Half of a battery box's side wall, for y > 0; a mirrored half meets it at y = 0. We need 72 a year.

Datum: the box's middle, z = 0 at its underside, x toward the handle. Nylon end plates, 232 × 168 mm with 8 mm corners, fill z = 0 to 2 and 208 to 210. Their rims, 230.2 × 166.2 mm, reach 15 mm in between. They take 2.9 mm screws 11 mm from each end of the box: at x = ±101 on the side and y = 14 on the handle face.

The handle face has a hand recess, 125 × 80 mm, centred at z = 66. Through the opposite face comes a connector nose, 38 × 15 mm, centred at z = 21, with a rail below it.

Stay within y = 86. A hard landing pushes the upper plate sideways with 75 N. The box is handled in rain.

With 75 N to carry, the wall is a cover that ties the two end plates together, so it can be thin. I use 0.8 mm 5052-H32, laser cut and bent round two corners of 8 mm outside radius. Over the rims that leaves 0.1 mm of play a side.

It is 206 mm high and fills the space between the plates. The halves stop 0.1 mm apart, which is the gap for the weld that makes them a sleeve. The bead is dressed flush inside and out, as the rims leave no room for it, and only then is the sleeve painted: paint on the edges would spoil the weld. As two open channels they are easy to bend, where a closed box would trap the tool.

Half of the 125 × 80 mm window is cut in the handle face. The notch opposite reaches 22 mm from the middle and up to z = 31.5, so it clears the nose by 3 mm and lets the rail in below. Screw holes are 3.3 mm.

The wall alone doesn't keep rain out. The upper plate ends flush with it, so water could creep into that joint and run down past the rim, and the notch is open round the nose. So when the box is put together, both rims and their screws are bedded in a 2 mm bead of neutral-cure silicone, and the same bead runs right round the box's own connector, clear of the nose: it joins the connector to the wall behind the notch's edge, and to the lower plate underneath.

Sealed like that, the box would hold in the gas of a failing cell until it burst. So the side also has a 20 mm hole at x = −75, z = 120, under a stick-on vent membrane that keeps rain out and gives way at low pressure. The membrane must be less than 2 mm thick, to stay within y = 86. The mirrored half has the same hole and needs a membrane of its own. Whether two holes of 20 mm are enough must still be settled with the maker of the cells.

CAD program (FreeCAD, mm):

```python
"""Left battery wall."""

import FreeCAD as App
import Part
from FreeCAD import Vector

BOX = (232, 168, 208)  # to the underside of the lid
BOX_CORNER = 8
BOX_WALL = 2
BOX_SKIN = 0.8
SEAM_GAP = 0.1  # between the two walls, for the weld
RIM_SCREW_Z = 11
SIDE_SCREW_X = 101
BOX_BED = 10  # top of the floor's ribs and bosses
GRIP, WINDOW_R = (33, 125, 80, 66), 3  # depth, width, height and middle of the recess behind the strap; low, so that the box does not cock
STRAP_SCREW_Y = 14
SMALL_CLEAR_D = 3.3
VENT_D, VENT_AT = 20, (-75, 120)  # x and z; lets out a failing cell's gas, under a stick-on membrane
PACK_PLUG, PACK_NOSE, PACK_FLOAT = (44, 48, 22), (38, 15, 18), 1.5  # the nose stands free in the plug and its contacts float, so that only the rail locates the box
NOSE_Z = BOX_BED + PACK_PLUG[2] / 2
NOTCH = (PACK_NOSE[0] + 4 * PACK_FLOAT, NOSE_Z + PACK_NOSE[1] / 2 + 2 * PACK_FLOAT)  # width and top; the rail and the socket's nose come in here
BOX_H = BOX[2] + BOX_WALL
SCREW_LEVELS = (RIM_SCREW_Z, BOX_H - RIM_SCREW_Z)


def side_screws(z):
    return [(Vector(x, side * BOX[1] / 2, z), Vector(0, side, 0)) for side in (1, -1) for x in (SIDE_SCREW_X, -SIDE_SCREW_X)]


def strap_screws(z):
    return [(Vector(BOX[0] / 2, y, z), Vector(1, 0, 0)) for y in (STRAP_SCREW_Y, -STRAP_SCREW_Y)]


def rounded_rectangle(width, height, radius):
    """Face in XY, centred on the origin."""
    x, y = width / 2 - radius, height / 2 - radius
    centres = [Vector(x, y, 0), Vector(-x, y, 0), Vector(-x, -y, 0), Vector(x, -y, 0)]
    arcs = [Part.makeCircle(radius, c, Vector(0, 0, 1), 90 * i, 90 * i + 90) for i, c in enumerate(centres)]
    edges = []
    for i, arc in enumerate(arcs):
        before = arcs[i - 1]
        edges.append(Part.makeLine(before.valueAt(before.LastParameter), arc.valueAt(arc.FirstParameter)))
        edges.append(arc)
    return Part.Face(Part.Wire(edges))


def box_outline(inset):
    return rounded_rectangle(BOX[0] - 2 * inset, BOX[1] - 2 * inset, BOX_CORNER - inset)


def end_opening(width, height, middle, depth):
    """Rounded opening along x from the middle of the box, width along y and height along z."""
    face = rounded_rectangle(width, height, WINDOW_R)
    face.Placement = App.Placement(Vector(0, 0, middle), App.Rotation(Vector(1, 1, 1), 120))
    return face.extrude(Vector(depth, 0, 0))


def make_battery_wall(side):
    """Half of the sleeve; the strap hides the front seam. It is bedded on both rims in silicone."""
    _, wide, high, middle = GRIP
    rise = Vector(0, 0, BOX[2] - BOX_WALL)
    wall = box_outline(0).extrude(rise).cut(box_outline(BOX_SKIN).extrude(rise))
    wall.translate(Vector(0, 0, BOX_WALL))

    cutters = [
        end_opening(wide, high, middle, BOX[0]),
        end_opening(NOTCH[0], 2 * NOTCH[1], 0, -BOX[0]),
    ]
    for z in SCREW_LEVELS:
        for point, out in side_screws(z) + strap_screws(z):
            cutters.append(Part.makeCylinder(SMALL_CLEAR_D / 2, 4, point - out * 2, out))
    cutters.append(Part.makeCylinder(VENT_D / 2, 4, Vector(VENT_AT[0], BOX[1] / 2 - 2, VENT_AT[1]), Vector(0, 1, 0)))
    wall = wall.cut(cutters)

    half = Part.makeBox(2 * BOX[0], BOX[1], BOX_H, Vector(-BOX[0], SEAM_GAP / 2, 0))
    wall = wall.common(half).removeSplitter()
    if side < 0:
        wall = wall.mirror(Vector(0, 0, 0), Vector(0, 1, 0))
    return wall


result = make_battery_wall(1)
Part.show(result)
```
